Please design the link that joins a gripper's crank to its fingertip. The two pivots are 47.5 mm apart, each on a 5 mm pin. The crank is 9.6 thick and the fingertip 14.4; both have bushes for the pins, so the pins must sit fast in the link. Both neighbours lie in the middle of the finger, which may be 28 mm wide.

The crank has a 4 mm stop pin across it, 20 long, 10 mm along the link from the crank's pivot and 8 mm to the side of the centre line. The link leans on it with up to 820 N. Round that pin, crank material reaches up to 18 mm from the pivot; the crank's arm leaves on the same side, square to the link while it leans on the pin, and runs 31.7 mm to its own pivot. At full grip the fingertip pushes along the link with 680 N and across it with 170 N. The fingertip's eye has a radius of 5.8, and it turns as the finger moves. Dust and a little splashing are normal. 6,000 a year.

Two neighbours of different thickness, both in the middle, call for a fork at each end. The link is 24 thick and 12 wide, so its edge lies 6 mm off the centre line and just meets the stop pin's 2 mm radius.

It is milled from 7075-T6 bar: outline and holes first, then both forks from the side. The gaps are 10.0 and 14.8, which gives 0.2 mm play on each side of crank and fingertip. The crank's fork runs 30 mm in, well past the crank's material; the other stops 11 mm short of its pivot. Between them a 6.5 mm bridge ties the cheeks together.

Bending is low: at the stop 170 N × 37.5 mm bends two 7 x 12 cheeks with about 19 MPa. The contact pressure there is not: 820 N on two 5 mm lengths of the steel pin peaks at about 880 MPa, where 7075-T6, with a yield of about 500, just starts to give under the surface. The mean of 690 MPa stays well below the 1,500 or so, three times the yield, that makes a full dent, so the edge may be faintly marked but holds. The holes are reamed to 4.98 with lead-ins, so the pins press into the cheeks and turn only in the neighbours' bushes.

The model, in CadQuery:

```python
"""Outer link."""

import math
import cadquery as cq

TIGHT = {3: 2.99, 4: 3.98, 5: 4.98, 6: 5.98}  # reamers for pressed m6 pins
REAM_LEAD_IN = 0.3
CRANK, INNER_LINK = cq.Vector(31.5, -3.75), cq.Vector(37.2, 43.45)  # as they stand when open
OUTER_LINK = INNER_LINK - CRANK
LINK_W = 12
LINK_T = 24
CRANK_T = 9.6
TIP_T = 14.4
SIDE_PLAY = 0.2
PIVOT_D = 5


def fork(root, eye, width, r=2.2):
    """A slot through a link, from its round-cornered root out past an eye, where its mouth is flared."""
    way, half = math.copysign(1, eye - root), width / 2
    mouth = eye + way * (LINK_W / 2 - 1.5)
    side = [(root, half), (mouth, half), (mouth + way * 3, half + 1)]
    return (
        cq.Workplane("XZ")
        .polyline(side + [(x, -z) for x, z in side[::-1]])
        .close()
        .extrude(LINK_W, both=True)
        .edges("|Y")
        .edges("<X" if way > 0 else ">X")
        .fillet(r)
    )


length = OUTER_LINK.Length
link = (
    cq.Workplane("XY")
    .center(length / 2, 0)
    .slot2D(length + LINK_W, LINK_W)
    .extrude(LINK_T / 2, both=True)
    .cut(fork(30, 0, CRANK_T + 2 * SIDE_PLAY))
    .cut(fork(length - 11, length, TIP_T + 2 * SIDE_PLAY))
)
link = (
    link.faces(">Z")
    .workplane(origin=(0, 0, 0))
    .pushPoints([(0, 0), (length, 0)])
    .hole(TIGHT[PIVOT_D])
)
link = (
    link.faces(">Z or <Z")
    .edges("%CIRCLE")
    .edges(cq.selectors.RadiusNthSelector(0))
    .chamfer(REAM_LEAD_IN)
)

result = link
```
